A wire feeder on a robot arm needs two equal doors, one for each side, that together also form its roof. Measure from mid-length, the centre plane and the underside of the tray.

- The tray is 322 long. Its sides stand 78 from the centre plane, with M4 nuts at ±104 along and 14 up.
- The tray's end walls are 210.5 high, and their upper corners are cut at 45°, about 25 wide.
- Two hinges lie on top, on the centre plane, at ±79 along. Each door's leaf has two M3 holes, ±9 from the hinge's middle and 11 off the plane.
- An 80 W motor inside must shed its heat. Spatter must not fly straight in.
- The door opens without the other one, and its hinge screws are reached from above.
- 800 a year.

One shape should serve both sides, so I make the door symmetrical end to end and turn the second one round.

It is DC01 sheet, 1.5 thick. Two bends of 45° take it over the cut corners of the end walls, which stiffens it without a frame. The side starts 2 above the tray's underside. The roof stops 0.5 short of the centre plane, which leaves 1 mm between the doors.

Twelve louvres, 68 long and 6 high, let the heat out, and their lids cover the slots from straight ahead. Their mouths stand 4.5 open and face down. If they faced up, falling spatter would drop in and slide down the lids into the feeder. With so many louvres, the turret punch suits better than the laser: it cuts the holes, forms the louvres and parts the blank in one clamping.

Two 4.5 holes near the lower edge take the closing screws. Four M3 clinch nuts under the roof hold the hinges, since 1.5 mm is too thin to tap. Their holes are drilled after bending.

The model, in build123d:

```python
"""Feeder door."""

import functools
import math
from typing import NamedTuple
from build123d import *

PITCH = {3: 0.5, 4: 0.7, 5: 0.8, 6: 1, 8: 1.25, 10: 1.5, 12: 1.75, 14: 2, 16: 2}  # ISO 261
CLEAR = {3: 3.4, 4: 4.5, 5: 5.5, 6: 6.6, 8: 9, 10: 11, 12: 13.5}  # ISO 273
HEAD = {3: (5.5, 2.5), 4: (7, 3), 5: (8.5, 4), 6: (10, 5), 8: (13, 6), 10: (16, 8), 12: (18, 10), 16: (24, 14)}  # ISO 4762: head, key
CLINCH = {3: (4.2, 6.3, 1.5), 4: (5.4, 7.9, 2), 5: (6.4, 8.7, 2), 6: (8.7, 11, 4)}  # shank, body, height
WAYS = {"+X": (1, 0, 0), "-X": (-1, 0, 0), "+Y": (0, 1, 0), "-Y": (0, -1, 0), "+Z": (0, 0, 1), "-Z": (0, 0, -1)}


def polar(r, angle, u=0, v=0):
    return u + r * math.cos(math.radians(angle)), v + r * math.sin(math.radians(angle))


def ring(pcd, count, start=0, u=0, v=0):
    return tuple(polar(pcd / 2, start + 360 * k / count, u, v) for k in range(count))


def grid(us, vs):
    return [(u, v) for u in us for v in vs]


def rect(u0, u1, v0, v1, r=0):
    return [(u0, v0, r), (u1, v0, r), (u1, v1, r), (u0, v1, r)]


def spot(way, u, v, level):
    """(u, v) are the two coordinates across the axis of way, in the order x, y, z; level is the third."""
    return Vector({"X": (level, u, v), "Y": (u, level, v), "Z": (u, v, level)}[way[-1]])


def facing(way, level, u=0, v=0):
    """The place whose z axis looks along way."""
    return Plane(spot(way, u, v, level), x_dir=(0, 1, 0) if way[1] == "X" else (1, 0, 0), z_dir=WAYS[way]).location


def sense(way):
    return 1 if way[0] == "+" else -1


def arcs(corners, inset=0):
    """An anticlockwise outline as (start, end, centre, radius, sweep) for each corner, with straight lines between.
    A corner is (u, v, fillet radius), or (u, v, radius, "round") for a circle that the outline wraps."""
    wrap = [c[2] if len(c) > 3 else 0 for c in corners]
    lines = []
    for k, a in enumerate(corners):
        b, rb = corners[(k + 1) % len(corners)], wrap[(k + 1) % len(corners)]
        heading = math.atan2(b[1] - a[1], b[0] - a[0]) - math.asin((rb - wrap[k]) / math.dist(a[:2], b[:2]))
        left = (-math.sin(heading), math.cos(heading))
        lines.append((heading, left, left[0] * a[0] + left[1] * a[1] - wrap[k] + inset))
    out = []
    for k, corner in enumerate(corners):
        (h0, n0, c0), (h1, n1, c1) = lines[k - 1], lines[k]
        if wrap[k]:
            sweep, r, centre = (h1 - h0) % math.tau, wrap[k] - inset, corner[:2]
        else:
            sweep = (h1 - h0 + math.pi) % math.tau - math.pi
            r = math.copysign(corner[2], sweep) - inset if len(corner) > 2 and corner[2] else 0
            r = r if r * sweep > 0 else 0
            det = n0[0] * n1[1] - n0[1] * n1[0]
            centre = (((c0 + r) * n1[1] - (c1 + r) * n0[1]) / det, ((c1 + r) * n0[0] - (c0 + r) * n1[0]) / det)
        out.append((*[(centre[0] - r * n[0], centre[1] - r * n[1]) for n in (n0, n1)], centre, r, sweep))
    return out


def outline(corners, axis="Z", level=0, inset=0):
    bends, edges = arcs(corners, inset), []
    for k, (a, b, centre, r, sweep) in enumerate(bends):
        if r:
            mid = polar(abs(r), math.degrees(math.atan2(a[1] - centre[1], a[0] - centre[0]) + sweep / 2), *centre)
            edges.append(Edge.make_three_point_arc(*[spot(axis, *p, level) for p in (a, mid, b)]))
        edges.append(Edge.make_line(spot(axis, *b, level), spot(axis, *bends[(k + 1) % len(bends)][0], level)))
    return Wire(edges)


def slab(axis, corners, a, b, inset=0):
    """The outline, extruded along the axis from a to b."""
    return Solid.extrude(Face(outline(corners, axis, a, inset)), spot(axis, 0, 0, b - a))


def turned(profile, axis="Z", u=0, v=0):
    """A profile of (radius, level) or (radius, level, fillet) points, revolved about a line along the axis."""
    if sum(a[0] * b[1] - b[0] * a[1] for a, b in zip(profile, profile[1:] + profile[:1])) < 0:
        profile = profile[::-1]
    return Solid.revolve(Face(outline(profile, "Y")), 360, Axis.Z).moved(facing("+" + axis, 0, u, v))


def hexagon(across_flats):
    return ring(across_flats / math.cos(math.pi / 6), 6)


class Cut(NamedTuple):
    """A feature that is cut from the side way, starting at level."""
    kind: str
    note: str
    way: str
    level: float
    spots: list  # centres, or the corners of a pocket or face
    d: float
    depth: float
    more: float = 0  # a thread's pitch, a slot's travel
    lead: float = 0  # lead-in chamfer
    jig: bool = False

    def solids(self):
        floor = self.level - sense(self.way) * self.depth
        if self.kind in ("face", "flat", "pocket"):
            return [slab(self.way[1], self.spots, self.level, floor)]
        if self.kind == "slot":
            return [slab(self.way[1], [(u - self.more, v, self.d / 2, "round"), (u + self.more, v, self.d / 2, "round")], self.level, floor) for u, v in self.spots]
        r = self.d / 2
        mouth = [(0, 0), (r + self.lead, 0), (r, -self.lead)] if self.lead else [(0, 0), (r, 0)]
        if self.kind == "tap":
            core, drilled = r - self.more / 2, self.depth + 2 * self.more
            tool = turned(mouth + [(r, -self.depth), (core, -self.depth), (core, -drilled), (0, -drilled - 0.36 * core)])
        elif self.kind == "ream":
            foot = [(r, -self.depth - 1.5)] if self.jig else [(r, -self.depth - 0.8), (r - 0.1, -self.depth - 0.8), (r - 0.1, -self.depth - 1.5)]
            tool = turned(mouth + foot + [(0, -self.depth - 1.5 - 0.36 * r)])
        else:
            tool = turned(mouth + [(r, -self.depth), (0, -self.depth)])
        return [tool.moved(facing(self.way, self.level, u, v)) for u, v in self.spots]


def drill(note, way, level, spots, d, depth, jig=False):
    return Cut("drill", note, way, level, spots, d, depth, jig=jig)


def tap(note, way, level, spots, d, depth, pitch=0, jig=False):
    return Cut("tap", note, way, level, spots, d, depth, pitch or PITCH[d], jig=jig)


def counterbore(note, way, level, spots, d, depth):
    return Cut("counterbore", note, way, level, spots, d, depth)


def machine(cuts):
    """Takes the cuts from the piece that is being built."""
    for cut in cuts:
        add(cut.solids(), mode=Mode.SUBTRACT, clean=False)


class Screws(NamedTuple):
    """A pattern of screws whose heads bear at level and look along way; they pass through grip before they bite."""
    way: str
    level: float
    spots: list
    d: int
    length: int
    grip: float
    norm: str = "ISO4762"
    washer: float = 0  # its thickness, which counts in the grip

    def holes(self, jig=False):
        return drill(f"holes for M{self.d}", self.way, self.level, self.spots, CLEAR[self.d], self.grip, jig)

    def slots(self, travel=2):
        return Cut("slot", f"slots for M{self.d}", self.way, self.level, self.spots, CLEAR[self.d], self.grip, travel)

    def sunk(self, top, d=0):
        return counterbore(f"seats of M{self.d} heads", self.way, top, self.spots, d or HEAD[self.d][0] + 1.5, abs(top - self.level) + self.washer)

    def tapped(self, jig=False, depth=0):
        return tap(f"M{self.d} threads", self.way, self.level - sense(self.way) * self.grip, self.spots, self.d, depth or self.length - self.grip + 1.5 * PITCH[self.d] + 0.5, jig=jig)

    def clinched(self, t):
        """Holes for clinch nuts in the sheet behind the grip."""
        return drill(f"holes for M{self.d} clinch nuts", self.way, self.level - sense(self.way) * self.grip, self.spots, CLINCH[self.d][0], t, True)

    def at(self, frame):
        return [frame * facing(self.way, self.level, u, v) * make_screw(self.d, self.length, self.norm) for u, v in self.spots]


class Panel(NamedTuple):
    """A flat of a sheet piece. A flange is (p, q, angle, Panel): it hangs on the anticlockwise edge p to q, with its origin at q and its y outward."""
    corners: list
    flanges: tuple = ()
    windows: tuple = ()


class Sheet(NamedTuple):
    t: float
    place: Location
    panel: Panel
    wider: float = 0  # the inside radius of the bends is one thickness and this


def edge_place(p, q):
    return Location((q[0], q[1], 0), (0, 0, math.degrees(math.atan2(p[1] - q[1], p[0] - q[0]))))


def bend_axis(t, angle, wider=0):
    return 2 * t + wider if angle > 0 else -t - wider


def past_bend(t, angle, wider=0):
    return Pos(0, 0, bend_axis(t, angle, wider)) * Rot(angle, 0, 0) * Pos(0, 0, -bend_axis(t, angle, wider))


def folded(sheet):
    """The flats and bends of a sheet piece."""
    t, _, panel, wider = sheet
    parts = [Solid.extrude(Face(outline(panel.corners), [outline(w) for w in panel.windows]), (0, 0, t)).moved(sheet.place)]
    for p, q, angle, child in panel.flanges:
        edge = sheet.place * edge_place(p, q)
        section = Face(outline(rect(0, math.dist(p, q), 0, t), "Y"))
        parts.append(Solid.revolve(section, abs(angle), Axis((0, 0, bend_axis(t, angle, wider)), (math.copysign(1, angle), 0, 0))).moved(edge))
        parts += folded(Sheet(t, edge * past_bend(t, angle, wider), child, wider))
    return parts


def flange(p, q, angle, length, then=None, r=0):
    """A square flange; then = (angle, length, ...) carries on with a further one."""
    w = math.dist(p, q)
    return p, q, angle, Panel([(0, 0), (w, 0), (w, length, 0 if then else r), (0, length, 0 if then else r)], (flange((w, length), (0, length), *then, r=r),) if then else ())


FEEDER_X, FEEDER_L, FEEDER_HALF, FEEDER_LOW, FEEDER_TOP, FEEDER_BEVEL, DOOR_T = -177, 322, 78, 120, 332, 25, 1.5
DOOR_LOW = FEEDER_LOW + 2
LOUVRE, LOUVRE_SPOTS = (68, 12, 6), grid((-85, 0, 85), (157, 178, 265, 286))
HINGE_X = (-79, 79)
DOOR_SCREWS = [Screws(way, sense(way) * (FEEDER_HALF + DOOR_T), grid((FEEDER_X - 104, FEEDER_X + 104), (134,)), 4, 8, DOOR_T, "ISO7380") for way in ("-Y", "+Y")]
HINGE_SCREWS = Screws("+Z", FEEDER_TOP + 1.5, grid([FEEDER_X + x + u for x in HINGE_X for u in (-9, 9)], (-11, 11)), 3, 5, 1.5, "ISO7380")


def door_sheet():
    """The near door, on the -y side, about the middle of the feeder; the far one is the same, turned round.
    The underside of the tray is at z = 120."""
    t, half = DOOR_T, FEEDER_L / 2
    back = 2 * t * math.tan(math.pi / 8)
    top = FEEDER_TOP - FEEDER_BEVEL - back
    roof = flange((half, top), (-half, top), -45, FEEDER_BEVEL * math.sqrt(2) - 2 * back, (-45, FEEDER_HALF + t - FEEDER_BEVEL - back - 0.5))
    return Sheet(t, facing("-Y", -FEEDER_HALF), Panel(rect(-half, half, DOOR_LOW, top), (roof,)))


DOOR_CUTS = [DOOR_SCREWS[0].holes()._replace(spots=[(x - FEEDER_X, z) for x, z in DOOR_SCREWS[0].spots]),
             HINGE_SCREWS.clinched(DOOR_T)._replace(spots=[(x - FEEDER_X, y) for x, y in HINGE_SCREWS.spots if y < 0])]


@functools.cache
def louvre(base):
    """Highest at its lower edge, so that its mouth faces down and falling spatter stays out."""
    long, wide, high = LOUVRE
    return Solid.make_loft([outline([(-wide / 2, base), (wide / 2, base), (-wide / 2, base + high)], "X", x) for x in (-long / 2, long / 2)], ruled=True) & \
        slab("Y", [(-long / 2, base), (long / 2, base), (0, base + long / 2)], -wide, wide)


def revolved(profile, cuts=()):
    with BuildPart() as part:
        add(turned(profile))
        machine(cuts)
    return part.part


@functools.cache
def make_screw(d, length, norm):
    r, tip = d / 2, 0.12 * d
    if norm == "ISO7380":
        top, key, head = 0.55 * d, 0.63 * d, [(0.95 * d, 0), (0.95 * d, 0.08 * d), (0.86 * d, 0.22 * d), (0.39 * d, 0.55 * d)]
    elif norm in ("ISO4026", "ISO4017"):
        top, key, head = 0, 0.5 * d, []
    else:
        top, key, head = d, HEAD[d][1], [(HEAD[d][0] / 2, 0), (HEAD[d][0] / 2, 0.9 * d), (HEAD[d][0] / 2 - 0.1 * d, d)]
    with BuildPart() as screw:
        add(turned([(0, -length), (r - tip, -length), (r, tip - length), (r, 0), *head, (0, top)]))
        if norm == "ISO4017":
            add(slab("Z", hexagon(HEAD[d][0]), 0, 0.7 * d))
        else:
            add(slab("Z", hexagon(key), top - 0.4 * d, top), mode=Mode.SUBTRACT)
    return screw.part


def make_feeder_foot():
    return revolved([(0, -22), (9, -22, 2), (12.5, 0), (3, 0), (3, 8.5), (0, 8.5)])


foot = make_feeder_foot()

sheet = door_sheet()
with BuildPart() as door:
    add(folded(sheet))
    add([louvre(DOOR_T).moved(sheet.place * Pos(*at)) for at in LOUVRE_SPOTS])
    add([louvre(0).moved(sheet.place * Pos(*at)) for at in LOUVRE_SPOTS], mode=Mode.SUBTRACT)
    machine(DOOR_CUTS)

result = door.part
```
